- Middle reduction wheel in the gear cases of a robot arm's three main joints.
- It sits on a pinion shaft. Datum: the end face of that shaft's own teeth, z away from them.
- Seat: 24.04 mm across, z 0 to 15, where a bearing follows. Key 6 x 6 x 12, sunk 3.5, centred at z 7.
- Driven by a pinion of module 1.5, 17 teeth, 20°, on an axis 72.75 mm away, z −1 to 13.5.
- A larger wheel turns close by, up to z −1.
- Peak torque 104 N m, reversing; play in the mesh 0.03 mm.
- Oil bath, 5 to 45 °C.
- No machine for grinding tooth flanks is available.
- Three per robot, 3,000 a year.

72.75 mm between the axes gives 80 teeth, 123 mm over the tips. With the large wheel 1 mm below and the bearing at z 15, there is no room for a hub, so the wheel is a plain disc 13 mm wide. That also makes it quick to turn and to hob.

The tooth force is 104 / 0.06 = 1.7 kN. Tempered 42CrMo4 is hobbed, then only the teeth are induction-hardened: the body stays cold and round, which matters when the flanks can't be corrected. The bore is ground true to the teeth last, and each tooth is thinned by 0.015 mm for the play.

A bore of 24.00 mm on the 24.04 mm seat presses with about 168 MPa. At a friction of 0.12 that holds some 220 N m over the 12 mm between the bore's chamfers, before the keyway is counted, so the key is a safeguard and not the main drive.

The part in FreeCAD (millimetres):

```python
"""Second gear wheel. z 46 here is the end face of the shaft's teeth, the brief's z 0."""

import math
import FreeCAD as App
import Part
from FreeCAD import Vector

Z = Vector(0, 0, 1)
LEAD_IN = 0.5
THINNING = 0.015


def polar(radius, angle, z):
    return Vector(radius * math.cos(math.radians(angle)), radius * math.sin(math.radians(angle)), z)


def steps(start, d, end, bore=False, edge=LEAD_IN):
    """The side of a turned piece as (radius, z); each outer corner is chamfered."""
    side = -1 if bore else 1
    return [(d / 2 - side * edge, start), (d / 2, start + edge), (d / 2, end - edge), (d / 2 - side * edge, end)]


def turn(outside, inside):
    """Revolves a turned section about z."""
    points = [Vector(r, 0, z) for r, z in outside + inside[::-1]]
    section = Part.Face(Part.makePolygon(points + points[:1]))
    return section.revolve(Vector(0, 0, 0), Z, 360)


def half_tooth(module, teeth, radius, thinner):
    """Half the angle of a 20 degree involute tooth at a radius."""
    pressure = math.radians(20)
    here = math.acos(min(1, module * teeth / 2 * math.cos(pressure) / radius))
    return math.degrees((math.pi * module / 2 - thinner) / (module * teeth) + math.tan(pressure) - pressure - math.tan(here) + here)


def cut_teeth(blank, module, teeth, start, end):
    """Cuts the gaps of a spur gear into its blank; one tooth points along +x."""
    root, tip = module * (teeth / 2 - 1.25), module * (teeth + 2) / 2 + 0.05
    left, right = [
        [polar(r, s * (180 / teeth - half_tooth(module, teeth, r, THINNING)), start) for r in (root, 0.6 * root + 0.4 * tip, tip)]
        for s in (1, -1)
    ]
    edges = [
        Part.Arc(*left).toShape(),
        Part.Arc(left[2], Vector(tip + 0.1, 0, start), right[2]).toShape(),
        Part.Arc(*right[::-1]).toShape(),
        Part.LineSegment(right[0], left[0]).toShape(),
    ]
    gap = Part.Face(Part.Wire(edges)).extrude(Z * (end - start))
    return blank.cut([gap.rotated(Vector(0, 0, 0), Z, 360 * (k + 0.5) / teeth) for k in range(teeth)])


KEY_6 = (6, 6, 12, 3.5)  # DIN 6885 A: width, height, length, sunk


def keyway(shape, key, d):
    width, height, length, sunk = key
    reach = d / 2 + height - sunk + 0.2
    return shape.cut(Part.makeBox(reach, width, 2000, Vector(0, -width / 2, -1000)))


PLANE_B = (46, 59)
MODULE, TEETH = 1.5, 80
START, END = PLANE_B
BORE = 24

wheel = turn(steps(START, MODULE * (TEETH + 2), END), steps(START, BORE, END, bore=True))
# The seam of the blank goes into a gap, so that every tooth tip stays whole
wheel = wheel.rotated(Vector(0, 0, 0), Z, 180 / TEETH)
wheel = cut_teeth(wheel, MODULE, TEETH, START, END)
wheel = keyway(wheel, KEY_6, BORE)

result = wheel
Part.show(result)
```
